The lower left skin of a floor-cleaning robot takes the knocks of luggage trolleys. 150 a year, indoors, 5 to 40 °C, damp.

Distances s run along the body's outline from the middle of the rear: flat to 140, a corner of 340 mm radius to 674, then straight to a seam at 1,369. Heights z are from the floor; the skirt may fill 180 to 409.

- Behind its top: a steel hoop, z 393 to 423. Behind its foot: a steel rail, z 183 to 213, with M5 screws at z 198, s 240, 574, 942 and 1,258.
- Five snap-in sensors, 18 mm, at z 310, s 200, 390, 764, 1,019 and 1,274.
- Charging socket, 40 × 44 mm, at s 914, z 300, with M5 screws 31 mm above and below.
- Exhaust air leaves between three outside slats, s 305 to 475, z 220, 247 and 274, each 15 mm high.

The outline curves in one direction only, so a flat blank will do: 4 mm ABS, cut with all its openings, bent hot over a plain form and painted. That avoids a forming tool for 150 pieces a year, and ABS takes a trolley's knock without a lasting dent.

The top 16 mm are bonded to the hoop. The foot is screwed to the rail through 6.6 mm holes, not 5.5. Between the outer screws, 1,018 mm apart, ABS moves about 0.8 mm each way against the steel for 20 K, which is just the play round an M5 screw.

Two slots, 158 × 10 mm, lie between the slats and 1 mm clear of them, which leaves room for the slats' glue to squeeze out; seen from the front, the slots' edges show. The socket's screws have 6.6 mm holes too and pass through to the steel behind. The socket's opening is 42 × 46 mm, 1 mm clear all round. At the socket's own 40 × 44 mm it would bind, since the skin moves about 0.3 mm there, besides the paint on its edges. The socket's flange, 50 × 76 mm, covers the gap. The skirt ends 1.5 mm short of the middle and of the seam, so its neighbours leave an even 3 mm gap.

CAD program (build123d, mm):

```python
"""Left skirt."""

import math
from functools import cache
from build123d import *

HALF_W, BODY_L, REAR_R, NOSE_R = 480, 1620, 340, 290
SKIN = 4
SEAM = 3
SKIRT_Z = 180
BELT_Z = 409
SEAM_Y = 1035
S_REAR = HALF_W - REAR_R
S_SIDE = S_REAR + REAR_R * math.pi / 2
S_NOSE = S_SIDE + BODY_L - REAR_R - NOSE_R
S_FRONT = S_NOSE + NOSE_R * math.pi / 2
S_END = S_FRONT + HALF_W - NOSE_R
S_Y = S_SIDE - REAR_R  # s less y along the flank
S_SEAM = S_Y + SEAM_Y
VENT_S, SLAT_H, SLAT_PITCH, SLAT_Z = (305, 475), 15, 27, 220
SLAT_ZS = [SLAT_Z + k * SLAT_PITCH for k in range(3)]
SONAR_D, SONAR_Z, SONAR_S = 18, 310, [200, sum(VENT_S) / 2, S_Y + 430, S_Y + 685, S_Y + 940]
SOCKET_Y, SOCKET_Z, SOCKET, SOCKET_BOLTS = 580, 300, (40, 44), [(0, 31), (0, -31)]  # its screws
BAR = (30, 6)
SKIRT_STAY_S = [side * s for side in (1, -1) for s in (240, *(S_Y + y for y in (240, 608, 924, 1214)))]
SKIRT_RAIL_Z = SKIRT_Z + 18
SKIRT_HOLE_D = 6.6
SKIRT_STAY_INSET = SKIN + BAR[1]
Z = Vector(0, 0, 1)
CUT = Mode.SUBTRACT


def at(origin, z=Z, x=None):
    return Location(Plane(origin, x_dir=x, z_dir=z))


def rod(d, start, end, mode=Mode.ADD):
    way = Vector(end) - Vector(start)
    add(Solid.make_cylinder(d / 2, way.length, Plane(start, z_dir=way)), mode=mode)


def shape(*corners):
    """A face with these corners; a third number rounds the corner."""
    face = Face(Wire.make_polygon([c[:2] for c in corners]))
    for x, y, r in (c for c in corners if len(c) > 2):
        face = face.fillet_2d(r, [face.vertices().sort_by_distance((x, y, 0))[0]])
    return face if face.normal_at().Z > 0 else -face


def plan(s, inset=0, z=0):
    """The point at s on the outline, inset from the outer face."""
    if s < 0 or s > S_END:
        p = plan(-s if s < 0 else 2 * S_END - s, inset, z)
        return Vector(-p.X, p.Y, z)
    if s <= S_NOSE:
        a = min(max((s - S_REAR) / REAR_R, 0), math.pi / 2)
        return Vector(min(s, S_REAR) + (REAR_R - inset) * math.sin(a), REAR_R - (REAR_R - inset) * math.cos(a) + max(s - S_SIDE, 0), z)
    a = min((s - S_NOSE) / NOSE_R, math.pi / 2)
    return Vector(HALF_W - NOSE_R + (NOSE_R - inset) * math.cos(a) - max(s - S_FRONT, 0), BODY_L - NOSE_R + (NOSE_R - inset) * math.sin(a), z)


def outward(s):
    return plan(s, -1) - plan(s)


def on_wall(s, z, inset=0):
    return at(plan(s, inset, z), outward(s), Z.cross(outward(s)))


def plan_edges(s0, s1, inset, z=0):
    turns = sorted(k for t in (S_REAR, S_SIDE, S_NOSE, S_FRONT) for k in (t, -t, 2 * S_END - t))
    stops = [s0, *(t for t in turns if s0 + 1e-6 < t < s1 - 1e-6), s1]
    spans = [[plan(s, inset, z) for s in (a, (a + b) / 2, b)] for a, b in zip(stops, stops[1:])]
    return [Edge.make_line(p, q) if (m - (p + q) / 2).length < 1e-6 else Edge.make_three_point_arc(p, m, q) for p, m, q in spans]


def wall(s0, s1, z0, z1, outer=0, inner=SKIN):
    ends = [Edge.make_line(plan(s, outer, z0), plan(s, inner, z0)) for s in (s0, s1)]
    return Solid.extrude(Face(Wire(plan_edges(s0, s1, outer, z0) + plan_edges(s0, s1, inner, z0) + ends)), Z * (z1 - z0))


def opening(s0, s1, z0, z1):
    return wall(s0, s1, z0, z1, -10, 14)


def left_hand(right):
    with BuildPart() as piece:
        add(right)
        mirror(about=Plane.YZ, mode=Mode.REPLACE)
    return piece.part


def rounded(w, h, r):
    return shape(*[(u * w / 2, v * h / 2, r) for u, v in ((1, 1), (-1, 1), (-1, -1), (1, -1))])


def rail_holes(d):
    for s in SKIRT_STAY_S:
        rod(d, plan(s, -1, SKIRT_RAIL_Z), plan(s, SKIRT_STAY_INSET + 1, SKIRT_RAIL_Z), CUT)


@cache
def make_right_skirt():
    with BuildPart() as piece:
        add(wall(SEAM / 2, S_SEAM - SEAM / 2, SKIRT_Z, BELT_Z))
        for z in SLAT_ZS[:-1]:  # the vacuum's air leaves between the slats
            add(opening(VENT_S[0] + 6, VENT_S[1] - 6, z + SLAT_H + 1, z + SLAT_PITCH - 1), mode=CUT)
        for s in SONAR_S:
            rod(SONAR_D, plan(s, -5, SONAR_Z), plan(s, 10, SONAR_Z), CUT)
        rail_holes(SKIRT_HOLE_D)
    return piece.part


@cache
def make_left_skirt():
    with BuildPart() as piece:
        add(left_hand(make_right_skirt()))
        extrude(on_wall(-S_Y - SOCKET_Y, SOCKET_Z) * rounded(SOCKET[0] + 2, SOCKET[1] + 2, 4), -20, mode=CUT)  # 1 mm clear all round, for paint and heat
        for _, dz in SOCKET_BOLTS:
            rod(SKIRT_HOLE_D, (-HALF_W, SOCKET_Y, SOCKET_Z + dz), (SKIN - HALF_W, SOCKET_Y, SOCKET_Z + dz), CUT)
    return piece.part


result = make_left_skirt()
```
